A thin fibre leg leaves its plug here, and a sideways tug must not kink it. The boot spreads that bend. Positions run from the rear face of the plug's body, against which it sits.

- Body's rear face: about 5.3 mm across. Plugs stand at 6.25 mm pitch.
- Metal sleeve on the cable, with shrink tube over its neck: 3.3 mm across from 0 to 8 mm, with two shallow dents near the front. The boot must stay on it without glue.
- Shrink tube behind it: narrows from 3.3 to 2.5 mm between 8 and 10 mm, then runs on to 35 mm. Leave at least 10 mm of it bare for a marker.
- The leg's bend radius should stay above 30 mm.
- Pushed on by hand from the cable side, indoors, -10 to +60 °C.
- 320,000 a year.

A soft TPE moulding can both grip and bend. It is 23 mm long, which leaves 12 mm of shrink tube for the marker, and tapers from 4.7 to 4.2 mm outside, well inside the plug pitch.

The bore is 3.0 mm over the sleeve's 8 mm, a stretch of 0.3 mm that holds it on; the rubber also settles into the dents. From there it narrows to 2.7 mm, just clear of the shrink tube.

Four pairs of slots, 0.5 mm wide and 2 mm apart, weaken the rear half. Each pair cuts through to the bore and leaves two bridges 1.6 mm wide. Each pair is turned a quarter turn from the last, so the boot bends in every direction. The slots are open right across, and so draw with the mould halves, while the core leaves through the wide end. The bend radius under a tug is to be tested.

The model, in CadQuery:

```python
"""Boot. Its z runs back from the plug's nose, so the body's rear face, the brief's zero, is at z = 19."""

import cadquery as cq

BODY_END = 19
SLEEVE_D = 3.3
SLEEVE_END = 27
BOOT_D, BOOT_END_D, BOOT_END = 4.7, 4.2, 42
BOOT_GRIP, BOOT_BORE = 0.3, 2.7
SLOT_Z, SLOT_PITCH, SLOT_W, SLOT_DEPTH, SLOTS = 33.5, 2, 0.5, 1.3, 4


def turned(*outline):
    """A solid of revolution about z, from (diameter, z) corners."""
    points = [(d / 2, z) for d, z in outline]
    return cq.Workplane("XZ").polyline(points).close().revolve(360, (0, 0), (0, 1))


def boot_bore():
    grip = SLEEVE_D - BOOT_GRIP
    return turned((0, BODY_END), (grip, BODY_END), (grip, SLEEVE_END), (BOOT_BORE, BOOT_END), (0, BOOT_END))


boot = turned((0, BODY_END), (BOOT_D, BODY_END), (BOOT_END_D, BOOT_END), (0, BOOT_END))
boot = boot.faces(">Z").edges().fillet(0.4)
for k in range(SLOTS):  # pairs of slots, each a quarter turn from the last
    slots = (
        cq.Workplane("XY", origin=(0, 0, SLOT_Z + k * SLOT_PITCH))
        .polarArray(BOOT_END_D / 2 - SLOT_DEPTH, 90 * k, 360, 2)
        .box(BOOT_D, BOOT_D, SLOT_W, centered=(False, True, True))
    )
    boot = boot.cut(slots)

result = boot.cut(boot_bore())
```
